Datum: centre of the lower joint face, z up, x toward the shoulder.
- Turning column of a robot arm, from base joint to shoulder joint. Dust and splash proof.
- Base joint's output enters from below: 83 mm pilot up to z = 20, then an 82.8 mm hub to z = 25 and a slip ring to z = 59.
- Shoulder drive: 83 mm pilot on a level axis at z = 101.8, face at x = 64, reaching 50.5 mm in; its board and plugs reach 19 mm further.
- Each has eight M3 radial threads 6.3 mm from its face, and a keyway for a 3 mm pin 9 mm in, midway between two threads: at +x in the base joint, at the bottom in the shoulder. Rubber bands 12.25 mm wide, seated at 89 mm diameter, hide the screws.
- Neighbouring shells: 91 mm across, 0.5 mm away. The joint faces named here lie midway in these gaps.
- Lamp cover on top: 86.4 mm bore, drafted to 86.85 mm at its screws, 2 mm foam under its deck at z = 166.5, lower edge at z = 140.8 rising to 155.3 over the shoulder, two M2 screws at z = 143.8, ±y. A sounder inside speaks through slots there at z = 154.4. Behind them an acoustic mesh, 37 x 14 mm and 0.2 mm thick, is glued on the housing and keeps dust and spray out.
- Load: 82 N m peak at the shoulder, 100 N weight.
- 400 a year.

Two accurate bores at right angles in one hollow shell call for a casting that is then machined. At 400 a year a die is hard to pay back, so it is sand cast in A356, round a core that is held at all three openings.

Outside, two 91 mm barrels meet in a 4 mm blend. The upright wall is 3.5 mm. The bores leave 3.5 to 4 mm, 3 mm under the bands, and under 2 mm in the shallow step at each mouth's edge. At the lower mouth, 82 N m on an 83/89 mm ring gives about 5 MPa, and well under 10 MPa across the screw holes, so casting sets the wall, not strength.

The shoulder mouth is bored 54.5 mm deep, 4 mm past the drive. The lower one is cut 29 mm deep, but meets metal only up to z = 19, where the cored room grows wider than 83 mm. The pilot's last millimetre stands free.

On top, an 85.2 mm neck enters the lamp cover and ends at z = 165.1, which squeezes the foam by 0.6 mm. Two small pads take the M2 threads. Three 7 mm holes on each side let the sound out, under the mesh.

The model, in FreeCAD:

```python
"""Base housing."""

import FreeCAD as App
import Part
from FreeCAD import Vector

SHOULDER_HEIGHT = 215.8
BIG_R = 45.5
SEAM = 0.25  # half the gap between two shells
COLLAR, COLLAR_Z, MOUTH_LEAD = 1, 1.5, 0.5  # the collar on which a drive stops in a mouth
SCREW_Z = 6.3  # radial screws, from the seam
BAND_W = 12.5
BAND_T = 1
BLEND = 4
PRESS = 0.02
KEY_D = 3
KEY_Z = 9
KEY_IN = 2.1
KEY_PIN_LENGTH = 5
FOOT_H = 114
BRANCH_X = 64  # the shoulder joint's face, from the column's axis
BRANCH_Z = SHOULDER_HEIGHT - FOOT_H
WAVE_LOW, WAVE_HIGH, WAVE_FROM, WAVE_TO = 140.3, 154.8, 14, 43  # the housing's upper edge, 0.5 mm under the lamp collar's, rises over the branch
COLLAR_SCREW_Z = 143.8
DECK_Z = 169
GRILLES = (90, 270)
SLOT_Z = 154.4
DECK_T = 2.5
LIP_R, LIP_PAD, SOUND_D, GASKET_T, GASKET_SQUEEZE = 42.6, 0.7, 7, 2, 0.6  # the neck under the collar
LIP_TOP = DECK_Z - DECK_T - GASKET_T + GASKET_SQUEEZE
OUTPUT_DEPTH = 29
LARGE_DEPTH = 44.5
SUNK = 2.24  # head of an ISO 10642 screw, in diameters

SEAT_D = 83  # bore of the shells
CORED_R = 39.5  # its radius as cast
RADIAL_N = 8
ANGLES = [(k + 0.5) * 360 / RADIAL_N for k in range(RADIAL_N)]
LONGER = (18 - 10) + 2 * (2 - 1)  # the long drive's stack and its two end gaps
LONG_DEPTH = LARGE_DEPTH + LONGER


def radial(r, z, angles):
    """Places round the axis, with their z pointing outward."""
    return [App.Placement(Vector(0, 0, 0), App.Rotation(Vector(0, 0, 1), a))
            * App.Placement(Vector(r, 0, z), App.Rotation(Vector(0, 1, 0), 90)) for a in angles]


def placed(shape, place):
    return shape.transformed(place.toMatrix())


def turned(profile):
    """The solid of revolution round Z of a profile of corners (r, z)."""
    points = [Vector(r, 0, z) for r, z in profile]
    face = Part.Face(Part.makePolygon(points + points[:1]))
    return face.revolve(Vector(0, 0, 0), Vector(0, 0, 1), 360)


def countersunk(d, depth):
    """Clearance hole for a countersunk screw whose head's top lies on z = 0."""
    head, hole = SUNK * d / 2, d / 2 + 0.2
    rim = head + 1
    return turned([(0, 2), (rim, 2), (rim, rim - head), (hole, hole - head), (hole, -depth), (0, -depth)])


def mouth_bore(depth):
    r, wide = SEAT_D / 2, SEAT_D / 2 + COLLAR + 0.2
    return turned([(0, 0), (r + COLLAR_Z + MOUTH_LEAD, 0), (wide, r + COLLAR_Z + MOUTH_LEAD - wide), (wide, COLLAR_Z),
                   (r + MOUTH_LEAD, COLLAR_Z), (r, COLLAR_Z + MOUTH_LEAD), (r, depth), (0, depth)])


def band_groove():
    inside, outside = BIG_R - BAND_T, BIG_R + 2
    return turned([(inside, 0), (outside, 0), (outside, BAND_W), (inside, BAND_W)])


def key_pin():
    """The outer end of the pin in a mouth's wall: under the band, or flush and painted over"""
    return radial(SEAT_D / 2 - KEY_IN + KEY_PIN_LENGTH, KEY_Z, [0])[0]


def key_pin_hole():
    hole = Part.makeCylinder((KEY_D - PRESS) / 2, KEY_PIN_LENGTH + 3, Vector(0, 0, -KEY_PIN_LENGTH))
    return placed(hole, key_pin())


BRANCH_MOUTH = App.Placement(Vector(BRANCH_X, 0, BRANCH_Z),
                             App.Rotation(Vector(0, 0, -1), Vector(0, -1, 0), Vector(-1, 0, 0), "ZXY"))
MOUTH_SCREWS = radial(BIG_R - BAND_T - 0.2, SCREW_Z, ANGLES)
COLLAR_SCREWS = radial(BIG_R - 0.1, COLLAR_SCREW_Z, GRILLES)
SOUND_HOLES = radial(LIP_R, SLOT_Z, [side + turn for side in GRILLES for turn in (-14, 0, 14)])


def above_wave():
    """All that lies above the line on which lamp collar and base housing meet."""
    low, high = WAVE_LOW, WAVE_HIGH
    wave = Part.BezierCurve()
    wave.setPoles([Vector(WAVE_FROM, 0, low), Vector(WAVE_FROM + 17, 0, low),
                   Vector(WAVE_TO - 12, 0, high), Vector(WAVE_TO, 0, high)])
    rest = Part.makePolygon([Vector(x, 0, z) for x, z in (
        (WAVE_TO, high), (70, high), (70, 200), (-70, 200), (-70, low), (WAVE_FROM, low))])
    face = Part.Face(Part.Wire([wave.toShape()] + rest.Edges))
    front, back = [face.extrude(Vector(0, side * 60, -0.02 * 60)) for side in (1, -1)]
    return front.fuse(back)


def base_skin():
    column = Part.makeCylinder(BIG_R, WAVE_HIGH + 1 - SEAM, Vector(0, 0, SEAM))
    branch = turned([(0, SEAM), (BIG_R, SEAM), (BIG_R, BAND_W), (BIG_R - 0.6, BRANCH_X), (0, BRANCH_X)])
    skin = column.fuse(placed(branch, BRANCH_MOUTH))
    # the curve on which branch and column meet
    skin = skin.makeFillet(BLEND, [e for e in skin.Edges if isinstance(e.Curve, Part.BSplineCurve)])
    skin = skin.cut(above_wave())
    skin = skin.fuse(Part.makeCylinder(LIP_R, LIP_TOP - BRANCH_Z, Vector(0, 0, BRANCH_Z)))
    pad = Part.makeCone(3.2, 2.5, 1.4, Vector(0, 0, -1.4))
    for place in radial(LIP_R + LIP_PAD, COLLAR_SCREW_Z, GRILLES):
        skin = skin.fuse(placed(pad, place))  # pads for the collar's screws
    return skin


def base_room():
    seat = CORED_R
    room = turned([(0, 0), (seat, 0), (seat, 15), (42, 20), (42, WAVE_LOW - 12), (seat, WAVE_LOW - 4),
                   (seat, LIP_TOP), (0, LIP_TOP)])
    return room.fuse(placed(Part.makeCylinder(seat, BRANCH_X), BRANCH_MOUTH))


housing = base_skin().cut(base_room())
for mouth, depth in ((App.Placement(), OUTPUT_DEPTH), (BRANCH_MOUTH, LONG_DEPTH)):
    for tool in (mouth_bore(depth), band_groove(), key_pin_hole()):
        housing = housing.cut(placed(tool, mouth))
    for screw in MOUTH_SCREWS:
        housing = housing.cut(placed(countersunk(3, 5), mouth * screw))
for place in COLLAR_SCREWS:
    housing = housing.cut(placed(Part.makeCylinder(1, 8, Vector(0, 0, -8)), place))
for place in SOUND_HOLES:
    housing = housing.cut(placed(Part.makeCylinder(SOUND_D / 2, 6, Vector(0, 0, -5)), place))

result = housing
Part.show(result)
```
